Design the shaft of a small outrunner motor that turns a propeller at up to 30,000 rpm with 0.22 N m and 17 N of upward pull. Heights are from the motor's mounting face. Two bearings, 4 mm bore with inner rings 5.6 mm across, sit at 2 to 6 mm and 10 to 14 mm; the shaft must slide out of them upwards by hand. The aluminium rotor bell has a reamed 5.2 mm hole from 15 to 18 mm and stays on the shaft for good. The propeller, 5 mm bore and about 7 mm thick, lies on the bell and is clamped by an M5 x 0.8 lock nut 6 mm high, tightened with 1.5 N m. A washer 0.4 mm thick and 5.6 mm across at the lower end passes the pull to the lower bearing; how it is held is open, but nothing may reach below the mounting face. Crashes bend the shaft. It works in dust and damp grass, and 1,600 are made a year.

Bending in crashes and damp grass point to a stainless steel that can be hardened: 420, turned and threaded soft, tempered tough rather than hard, then ground on journal and seat in one holding so that both run true.

The 3.99 mm journal slides through the bearings. Above them a 7 mm collar fills the gap up to the bell. A nut at 1.5 N m pulls with about 1,500 N, and the collar takes that against the bell's underside instead of the press fit. A 0.2 mm step of 5.6 mm diameter lets only the bearing's inner ring touch it.

The seat is 5.225 mm, pressed 0.025 mm tight. The M5 stud ends at 33 mm, and its thread starts at 22 mm, inside the propeller's hub.

An M2.5 thread in the lower end holds the washer, 0.1 mm below the bearing. Both ends are drilled 2.05 mm, the tip to save weight. That bore starts inside the nut, so below it the nut's pull sees the thread's full 14.2 mm², or 106 MPa. Between the bores, from 10 to 28 mm, the shaft stays solid, where it bends most.

The model, in CadQuery:

```python
"""Shaft."""

import math
import cadquery as cq

BELL_TOP = 18
BEARING_BORE = 4
BEARING_W = 4
BEARING_RING = 5.6
BEARING_Z = [2, 10]
JOURNAL_D = BEARING_BORE - 0.01
TUBE_TOP = BEARING_Z[1] + BEARING_W
COLLAR_D, COLLAR_T, COLLAR_STEP, SEAT_D, SEAT_PRESS = 7, 1, 0.2, 5.2, 0.025  # the collar takes the nut's pull; its step meets the inner ring only
END_FLOAT, END_THREAD, END_THREAD_DEEP = 0.1, 2.5, 5.5  # the washer is clamped on the shaft's end, not through the balls
SHAFT_END, HUB_Z = BEARING_Z[0] - END_FLOAT, TUBE_TOP + COLLAR_T
STUD_D = 5
SHAFT_TOP = 33
SHAFT_BORE, TIP_BORE_DEEP, END_BORE_DEEP = 2.05, 5, 8  # the shaft is solid where it bends most
LEAD_IN, EDGE = 0.3, 0.15


def turned(points):
    """The half section (radius, z) of a round piece, ready to revolve about z."""
    return cq.Workplane("XZ").polyline(points).close()


def shaft_lower():
    """Journal and collar, from the lower end up."""
    journal, step, collar = JOURNAL_D / 2, BEARING_RING / 2, COLLAR_D / 2
    return [(journal - EDGE, SHAFT_END), (journal, SHAFT_END + EDGE), (journal, TUBE_TOP), (step, TUBE_TOP), (step, TUBE_TOP + COLLAR_STEP),
            (collar, TUBE_TOP + COLLAR_STEP), (collar, HUB_Z)]


def shaft_upper():
    """The bell's seat and the stud, from the collar up."""
    seat, stud, seat_top = (SEAT_D + SEAT_PRESS) / 2, STUD_D / 2, BELL_TOP - 0.1
    return [(seat, HUB_Z), (seat, seat_top - LEAD_IN), (stud, seat_top), (stud, SHAFT_TOP - 0.5), (stud - 0.5, SHAFT_TOP)]


shaft = turned([(0, SHAFT_END), *shaft_lower(), *shaft_upper(), (0, SHAFT_TOP)]).revolve(360, (0, 0, 0), (0, 1, 0))
bore, point = SHAFT_BORE / 2, SHAFT_BORE / 2 * math.tan(math.radians(20))
for end, way, deep in ((SHAFT_TOP, -1, TIP_BORE_DEEP), (SHAFT_END, 1, END_BORE_DEEP)):
    drill = turned([(0, end), (bore, end), (bore, end + way * (deep - point)), (0, end + way * deep)])
    shaft = shaft.cut(drill.revolve(360, (0, 0, 0), (0, 1, 0)))
shaft = shaft.cut(cq.Workplane("XY", origin=(0, 0, SHAFT_END)).circle(END_THREAD / 2).extrude(END_THREAD_DEEP))  # M2.5

result = shaft
```
